On a folding drone this piece joins a 30 mm arm tube to a hinge fork on the body, and passes two 4.6 mm leads and one of 2.4 mm, side by side, over the hinge. Where they enter the tube, a plastic liner 1 mm thick keeps them off this piece's edges; its flange, also 1 mm, lies between the bore's floor and the tube's end. From the fork's end face on the arm's axis, the 6 mm hinge pin lies 9 mm inboard and 6 mm below, in two bushes 8 mm outside with 13 × 1 mm flanges, inside a slot 13.2 mm wide with its roof 12.5 mm above the axis; a sliding lock ring of 36.5 mm bore pulls toward the fork with a lip of 33.2 mm bore, beginning 3 mm out, and must be stopped after sliding 38 mm, when its end is 46 mm out. The arm folds down 96°, the rotor lifts with 110 N at 301 mm from the face, and 400 are needed a year for outdoor use.

Lift presses this piece against the fork and pulls on the pin: 110 N × 310 mm = 34 N m, about 1.5 kN over the 23 mm from pin to upper contact. I make it in one piece of 7075-T6. Flange, sleeve and bore are turned in one chucking, so the contact face is square to the tube; the tongue is milled from a stub.

The flange is 36 mm across and 3 mm thick up to the lip. The 33 mm sleeve passes the lip and holds 50 mm of tube in a 30.1 mm bore, for bonding. At the bore's floor it sees about 30 MPa.

The tongue is 11 mm wide, 13 mm over the bush flanges. Its top stands 10 mm above the pin and is rounded to 11.5 mm, so that the leads bend gently and keep 3.9 mm from the roof. They continue through a 16.4 × 9 mm window. Beside the bushes the tongue sees 15 MPa on average.

Rivet holes lie 49.2 mm out. They secure the tube, and the 6.4 mm rivet heads stop the ring.

The model, in CadQuery:

```python
"""Arm socket. x runs outward on the arm's axis, z up; the fork's end face is at x = 30."""

import cadquery as cq

FORK_D, FORK_R, PIN_X, PIN_Z = 36, 9, 21, -6
FORK_END = PIN_X + FORK_R
TONGUE_W = 11
TONGUE_R = 7
BUSH = (6, 8, 5)
SADDLE, SADDLE_R, HEEL_R = 10, 11.5, 5      # the tongue's top and back stand so far from the pin, and the leads bend round them
COLLAR_END = 38
COLLAR_TRAVEL = 38
LIP_X = 33
SLEEVE_D, SLEEVE_END, SOCKET_FLOOR = 33, 85, 34
WINDOW = (16.4, 9)
WINDOW_Z = 8.8
WINDOW_R = 4.4
TUBE_BORE = 30.1
RIVET_HOLE = 3.3
RIVET_HEAD = (6.4, 1)
RIVET_X = COLLAR_END + COLLAR_TRAVEL + RIVET_HEAD[0] / 2  # the heads stop the loosened collar


def cross_hole(at, d, length):
    return cq.Workplane("XZ", origin=at).circle(d / 2).extrude(length / 2, both=True)


sleeve, flange, bore = SLEEVE_D / 2, FORK_D / 2, TUBE_BORE / 2
body = (
    cq.Workplane("XY")
    .polyline([(FORK_END, 0), (FORK_END, flange - 1), (FORK_END + 1, flange), (LIP_X, flange), (LIP_X, sleeve), (SLEEVE_END - 0.6, sleeve),
               (SLEEVE_END, sleeve - 0.6), (SLEEVE_END, bore + 0.3), (SLEEVE_END - 0.3, bore), (SOCKET_FLOOR, bore),
               (SOCKET_FLOOR, 0)])
    .close()
    .revolve(360, (0, 0, 0), (1, 0, 0))
)
tongue = (
    cq.Workplane("XY")
    .box(SADDLE + FORK_R, TONGUE_W, SADDLE + TONGUE_R, centered=(False, True, False))
    .translate((PIN_X - SADDLE, 0, PIN_Z - TONGUE_R))
    .edges("<X and <Z").fillet(HEEL_R)
    .edges("<X and >Z").fillet(SADDLE_R)
)
lead_window = (
    cq.Workplane("YZ", origin=(FORK_END, 0, WINDOW_Z))
    .placeSketch(cq.Sketch().rect(*WINDOW).vertices().fillet(WINDOW_R))
    .extrude(SOCKET_FLOOR - FORK_END)
)
socket = (
    body.union(tongue)
    .cut(lead_window)
    .cut(cross_hole((PIN_X, 0, PIN_Z), BUSH[1], TONGUE_W))
    .cut(cross_hole((RIVET_X, 0, 0), RIVET_HOLE, SLEEVE_D + 1))
)

result = socket
```
